We need 6,000 a year of the end guide that closes an air cylinder's 20 mm bore and carries its 9.97 mm steel rod, which slides at up to 500 mm/s and can turn, on grease alone. Take the face that rests on the DIN 472 21 x 1 retaining ring as zero. The cylinder's end face is 3 mm outward, and a flat plate covers it. The ring's lugs come within 6.8 mm of the axis, and closer while it is being fitted.

Inward, a 21 mm seat runs to 1.9 mm, then slopes at 30 degrees to the bore. The piston stops against the guide 6 mm in, on a land 16 mm across, with blows up to 3.2 kN. A 1.5 mm air hole enters the bore centred at that same depth and must stay open. The seals are a 10 x 13 x 2.2 U-ring on the rod and an 18 x 1.2 O-ring in the bore, for 1.0 MPa.

There is no room for a bush: with a 1 mm wall it would be 12 mm across, about all that the ring's lugs leave free while the ring is fitted. I turn the guide from 6061-T6 and let the rod run on its hard-anodised bore. That is cut to 10.035 mm and closes to 10.01 mm under the coat, for 0.04 mm of play.

A 12 mm boss passes through the ring and lengthens the guide from 6 to 8.5 mm, stopping 0.5 mm below the end face. The spigot alone centres the part; the 20.8 mm flange stays about 0.09 mm a side clear of its seat and only takes thrust. Its inner side slopes at 30 degrees like the step it faces.

The O-ring groove has an 18.1 mm root, which leaves 0.95 mm for the 1.2 mm cord, a 21% squeeze. The U-ring sits in a groove 13 mm across and 2.5 mm wide. A 0.5 mm chamfer round the outside of the inner face keeps the air hole open.

CAD program (CadQuery, mm):

```python
"""Collar. Closes the bore and guides a rod. The outer face at z = 0, the boss toward +z."""

import math
import cadquery as cq

BORE = 20.0  # H8, honed
ROD_SIZE = 10.0
BREAK = 0.2  # chamfer of small edges
LEAD = 0.3  # chamfer at seats and mouths
SEAL_LEAD_ANGLE = 30  # of the edges that a seal passes
HARD_COAT = 0.025  # hard anodising of body and collars; it closes a bore and swells a spigot by so much
BOSS_D = 12.0
BOSS_HEIGHT = 2.5
BOSS_ROOT_R = 0.4
COLLAR_THICK = 6.0
COLLAR_BORE = ROD_SIZE + 0.01 + HARD_COAT  # H8 once it is anodised
COLLAR_PLAY = 0.05 + HARD_COAT  # of its spigot in the bore, before it is anodised
COLLAR_EDGE = 0.5  # lets the air in from the port
FLANGE_D = 20.8  # clear of its seat, so that the spigot alone centres the collar
FLANGE_THICK = 1.8
GASKET_ROOT = 18.1
GASKET_GROOVE = 1.5
GASKET_AT = 3.1  # from the outer face
ROD_SEAL_ROOT = 13.0
ROD_SEAL_GROOVE = 2.5
ROD_SEAL_AT = 1.3  # from the outer face
SEAT_D = 21.0


def seal_slope(radial):
    """The length of a seal's lead-in that rises by so much."""
    return radial / math.tan(math.radians(SEAL_LEAD_ANGLE))


def rim(*places):
    """A filter for the round edges at those (radius, z) places."""
    return lambda e: e.geomType() == "CIRCLE" and any(
        abs(e.radius() - r) < 1e-4 and abs(e.Center().z - z) < 1e-4 for r, z in places
    )


bore, boss, flange, spigot = COLLAR_BORE / 2, BOSS_D / 2, FLANGE_D / 2, (BORE - COLLAR_PLAY) / 2
collar = (
    cq.Workplane("XZ")
    .polyline([(bore, BOSS_HEIGHT), (boss, BOSS_HEIGHT), (boss, 0), (flange, 0), (flange, -FLANGE_THICK),
               (spigot, -FLANGE_THICK - seal_slope(flange - spigot)), (spigot, -COLLAR_THICK), (bore, -COLLAR_THICK)])
    .close()
    .revolve(360, (0, 0, 0), (0, 1, 0))
)
collar = collar.edges().filter(rim((bore, BOSS_HEIGHT), (bore, -COLLAR_THICK))).chamfer(LEAD)
collar = collar.edges().filter(rim((boss, BOSS_HEIGHT), (flange, 0))).chamfer(BREAK)
collar = collar.edges().filter(rim((spigot, -COLLAR_THICK))).chamfer(COLLAR_EDGE)
collar = collar.edges().filter(rim((boss, 0))).fillet(BOSS_ROOT_R)

# Grooves for the gasket and the rod seal
gasket_groove = (
    cq.Workplane("XY", origin=(0, 0, -GASKET_AT))
    .circle(SEAT_D / 2)
    .circle(GASKET_ROOT / 2)
    .extrude(-GASKET_GROOVE)
)
rod_seal_groove = (
    cq.Workplane("XY", origin=(0, 0, -ROD_SEAL_AT))
    .circle(ROD_SEAL_ROOT / 2)
    .extrude(-ROD_SEAL_GROOVE)
)

result = collar.cut(gasket_groove).cut(rod_seal_groove)
```
